- Joins a rubber tyre to the driven axle of a robot vacuum. The same hub serves left and right: 100,000 a year.
- Datum: the shoulder on the axle; distances run along the axle (mm).
- Axle: hexagon 5.0 across flats, 6.8 long from the shoulder outward, with an M3 thread in its end. The shoulder's face is 5.8 across, the end's 5.0.
- Tyre: a soft ring, 60 outside, 50.8 bore, 15 wide, from 3.4 inboard to 11.6 outboard. It has four keyways, 2.6 wide, 1.2 deep and 10.2 long from its inboard face. It must neither creep off nor slip, and should be replaceable.
- Gear housing: flat face 5.4 inboard; a bush boss, 13 across, ends 0.4 inboard of the shoulder.
- Wheel well's outer wall: 14.1 outboard.
- Loads: 17 N upright, 0.39 N m of torque either way, knocks from door sills.
- Dust, hair and damp floors.

The tyre has to come off and yet stay on, so it lies in a bed 51 across and 15 wide between two flanges of 54. It stretches by about 6% to pass a flange and then is held sideways. Four keys, 1 high, take the torque: 0.39 N m at 26 is 15 N, shared by four.

ABS is stiff and cheap enough for this load. The wheel is moulded along its axis, and two slides form the bed.

The housing's boss reaches almost to the shoulder, so the inboard side is a deep cup, and the 1.8 web sits outboard, at the axle's end. Six ribs, 5.5 deep, brace the web against sideways knocks.

A 10 mm boss holds a hexagon socket, 5.2 across flats at its mouth and 6.9 deep. That is 0.1 more than the axle's hexagon, so the M3 screw first pulls the hub against the shoulder. But the shoulder meets the boss only in six slivers, 3 mm² in all, and at 40 MPa the ABS yields there under about 125 N. The screw pulls some 330 N at 0.2 N m, so the boss's end gives by 0.1 and the web lands on the axle's end, whose 11.6 mm² take the other 205 N at 18 MPa. There the hub sits firmly. Tighten the screw to 0.2 N m over its running torque and no more, or its head crushes the web. The screw's head lies in a recess on the outside.

The model, in CadQuery:

```python
"""Wheel hub. z = 0 is its inboard face, 4.6 inboard of the axle's shoulder; z points outboard."""

import math

import cadquery as cq

WALL = 2.0
DRAFT, LOW_DRAFT = 0.5, 1.5  # degrees on the faces along a mould's pull: tall walls, low walls
CLEAR = 3.2
TYRE_W = 15.0
RIM_D = 51.0
CASE_W = 18.0
HUB_AT = CASE_W + 0.8
AXLE_HEX, AXLE_HEX_AT, AXLE_END = 5.0, 23.4, 30.2

HUB_W, HUB_WEB = TYRE_W + 2.4, AXLE_END - HUB_AT + 0.1
BOSS_AT = AXLE_HEX_AT - HUB_AT

r = RIM_D / 2

# the tyre lies between two flanges
hub = (
    cq.Workplane("XZ")
    .polyline([
        (0, 0), (r + 1.5, 0), (r + 1.5, 1), (r, 1.2),
        (r, HUB_W - 1.2), (r + 1.5, HUB_W - 1), (r + 1.5, HUB_W), (0, HUB_W),
    ])
    .close()
    .revolve(360, (0, 0, 0), (0, 1, 0))
)

rim_keys = (
    cq.Workplane("XY")
    .workplane(offset=0.5)
    .polarArray(r - 0.25, 0, 360, 4)
    .rect(2.5, 2.4)
    .extrude(TYRE_W - 3.8 - 0.5)
)
hub = hub.union(rim_keys)

# pockets on both sides of the web
inboard = cq.Workplane("XY").circle(r - WALL).extrude(HUB_WEB, taper=1)
outboard = (
    cq.Workplane(cq.Plane((0, 0, HUB_W), (1, 0, 0), (0, 0, -1)))
    .circle(r - WALL - 0.15)
    .extrude(HUB_W - HUB_WEB - 1.8, taper=LOW_DRAFT)
)
hub = hub.cut(inboard).cut(outboard)

# boss and ribs stand on the web, towards the inboard face
web = cq.Plane((0, 0, HUB_WEB), (1, 0, 0), (0, 0, -1))
boss = cq.Workplane(web).circle(5).extrude(HUB_WEB - BOSS_AT, taper=LOW_DRAFT)
ribs = (
    cq.Workplane(web)
    .polarArray((4 + r - 1) / 2, 30, 360, 6)
    .rect(r - 1 - 4, 1.2)
    .extrude(HUB_WEB - 6, taper=DRAFT)
)
hub = hub.union(boss).union(ribs)

# hexagon for the axle, and its screw hole
socket = (
    cq.Workplane("XY")
    .workplane(offset=BOSS_AT)
    .polygon(6, (AXLE_HEX + 0.2) / math.cos(math.pi / 6))
    .extrude(HUB_WEB - BOSS_AT, taper=DRAFT)
)
screw_hole = cq.Workplane("XY").circle(CLEAR / 2).extrude(HUB_W)
hub = hub.cut(socket).cut(screw_hole)

result = hub
```
